- Locates the open rear edge of a painted sheet-steel cover on a shuttle's end wall. The cover is lowered on from above and lifted off for service.
- Wall: 8 mm aluminium plate with an M4 thread, 14 mm below the cover's top surface. The key stands against the wall's back.
- Cover: 1.2 mm sheet, with a notch 35 mm wide that runs 10.5 mm forward from the wall. The key should fill it, flush with the top.
- It carries no weight; it only stops the edge from shifting sideways or over the wall.
- Three to a cover, two covers to a shuttle: 1,800 a year.

A painted edge comes down over this piece at every service, so it should be softer than the paint's steel. Acetal is, and it saws and drills cleanly. The key is a plain block cut from bar.

It is 34 mm wide and 10 deep, which leaves 0.5 mm at each side and at the front of the notch. That lets the cover drop on without a struggle and still holds its edge in line.

The block is 22 mm high. One 4.5 mm hole lies 14 below its top, to suit the wall's thread, so 8 mm of material remain under the screw's axis and its head bears fully. The hole is drilled in a jig, because its height decides whether the top comes flush.

The part in CadQuery (millimetres):

```python
"""Cover key, drawn lying down: y points up, with the key's top at y = 0, and the face at z = 10 stands against the wall."""

import cadquery as cq

COVER_TOP = 205
KEY_W = 34
KEY_L = 10
KEY_H = 22
KEY_SCREW_H = 191
CLEAR = {2: 2.4, 3: 3.4, 4: 4.5, 5: 5.5, 6: 6.6, 8: 9}

result = (
    cq.Workplane("XY")
    .center(0, -KEY_H / 2)
    .rect(KEY_W, KEY_H)
    .extrude(KEY_L)
    .cut(
        cq.Workplane("XY")
        .center(0, KEY_SCREW_H - COVER_TOP)
        .circle(CLEAR[4] / 2)
        .extrude(KEY_L)
    )
)
```
